A chain wrench grips oil filters between a chain and this jaw, which hinges on the wrench's head. Origin: the hinge axis; the tip lies towards -x, the filter towards +y.

- Hinge: a 6 mm slotted spring pin between cheeks 24 mm apart.
- At (-50, 0) it takes the 3.28 mm pin of a 06B-2 duplex connecting link. The link's outer plates are 18.9 mm apart inside, its middle plate is 1.6 mm thick, and all are 8.2 mm deep.
- A pawl closes on the jaw's root, on a round of 6.5 mm radius about the hinge.
- A 0.7 mm spring wire bears on the hinge pin at mid-width, and must stay free as the jaw swings.
- It bites on oily steel cans of 60 to 160 mm diameter and drives their surface towards -x. Marks are allowed.
- Chain pull at the tip: 4.2 kN.
- Oil and damp; 20,000 a year.

The jaw needs hard, sharp teeth and a tough body, so it is 42CrMo4, drop forged, hardened and chromed. The die opens along y, with 5 degrees of draft from the line through both pins. Forging leaves the teeth round, and milling sharpens them.

Three square crests lie on a hollow of about 53 mm radius. Cans over about 105 mm touch the outer two, and smaller ones the middle tooth and a neighbour. The steep faces look towards the tip, the way the can is driven.

The tip copies an inner link: 18.6 mm wide, 8 mm deep, with a 2 mm slot for the middle plate and a 3.5 mm hole. Beside the hole the two lugs leave 4.5 × 16.6 mm, so 4.2 kN gives 56 MPa.

The body is 23 mm wide, 0.5 mm clear of each cheek. A 2 mm slit through the root lets the spring wire reach the pin. The hinge bore is 6.4 mm, because a slotted pin opens again between the cheeks.

The model, in CadQuery:

```python
"""Jaw."""

from math import cos, radians, sin, tan
import cadquery as cq

DRAFT = 5
EDGE_R = 1.5
PIVOT_PLAY = 0.4  # a spring pin opens again between the cheeks
JAW_PIN_D = 6
JAW_L, JAW_W, TIP_R, TIP_ARC, JAW_EDGE = 50, 23, 4, (78, 257), 0.4
RAKE, JAW_TEETH = 35, [((-4, 10.7), 9.4, 7), ((-17, 6), 4, 5), ((-33.5, 5), 7, 4.5)]  # square crests on a hollow of R53; length of back and face
ROOT_R, ROOT_ARC = 6.5, (90 - RAKE, -104)  # the pawl rests on it, and on a small filter the chain winds on it
JAW_BACK = [(-33, -6.5), (-11, -3.5), (-8, -5)]  # crown, hollow, heel
TIP_W, TIP_STEP, STEP_R, TIP_HOLE = 18.6, -42.5, 2, 3.5  # the lugs stand in for a 06B-2 inner link
SLOT_W, TIP_SLOT, ROOT_SLOT = 2, -40, -9.5
SLOPE = tan(radians(DRAFT))


def polar(radius, angle):
    return cq.Vector(radius * cos(radians(angle)), radius * sin(radians(angle)))


def drafted(low, high, reach=25):
    """An outline that spans low to high at the parting line, and narrows by the draft to both sides."""
    lean = reach * SLOPE
    return [(-reach, low + lean), (0, low), (reach, low + lean), (reach, high - lean), (0, high), (-reach, high - lean)]


def jaw_forging():
    """The toothed shoe, drafted along y from the line through its two pins."""
    crown, hollow, heel = (cq.Vector(*p) for p in JAW_BACK)
    tip_top, tip_under = (cq.Vector(-JAW_L, 0) + polar(TIP_R, a) for a in TIP_ARC)
    root_top, root_under = (polar(ROOT_R, a) for a in ROOT_ARC)
    teeth = [cq.Vector(*crest) + step for crest, back, face in JAW_TEETH
             for step in (polar(back, -RAKE), cq.Vector(0, 0), polar(face, -90 - RAKE))][1:]
    outline = (
        cq.Workplane("XY")
        .polyline([root_top, *teeth, tip_top])
        .threePointArc((-JAW_L - TIP_R, 0), tip_under)
        .threePointArc(crown, hollow)
        .polyline([heel, root_under], includeCurrent=True)
        .threePointArc((ROOT_R, 0), root_top)
        .wire()
    )
    rounded = [*teeth[1::3], *teeth[2::3], hollow, heel]
    side = (
        cq.Sketch()
        .face(outline.val())
        .vertices()
        .filter(lambda v: any((v.Center() - p).Length < 0.01 for p in rounded))
        .fillet(EDGE_R)
    )
    draft = (
        cq.Workplane("YZ")
        .polyline(drafted(-JAW_W / 2, JAW_W / 2))
        .close()
        .extrude(2 * JAW_L, both=True)
    )
    return (
        cq.Workplane("XY")
        .placeSketch(side)
        .extrude(JAW_W, both=True)
        .intersect(draft)
        .edges("not (|Z or |X)")  # the rims of both ends, without the parting line
        .fillet(JAW_EDGE)
    )


steps = (
    cq.Workplane("XZ")
    .pushPoints([(TIP_STEP - 10, z * (TIP_W / 2 + 5)) for z in (-1, 1)])
    .rect(20, 10)
    .extrude(JAW_W, both=True)
    .edges("|Y")
    .fillet(STEP_R)
)
slots = (
    cq.Workplane("XZ")
    .pushPoints([(TIP_SLOT - 10, 0), (ROOT_SLOT + 10, 0)])
    .rect(20, SLOT_W)
    .extrude(JAW_W, both=True)
)
pins = (
    cq.Workplane("XY")
    .circle((JAW_PIN_D + PIVOT_PLAY) / 2)
    .moveTo(-JAW_L, 0)
    .circle(TIP_HOLE / 2)
    .extrude(JAW_W, both=True)
)

result = jaw_forging().cut(steps).cut(slots).cut(pins)
```
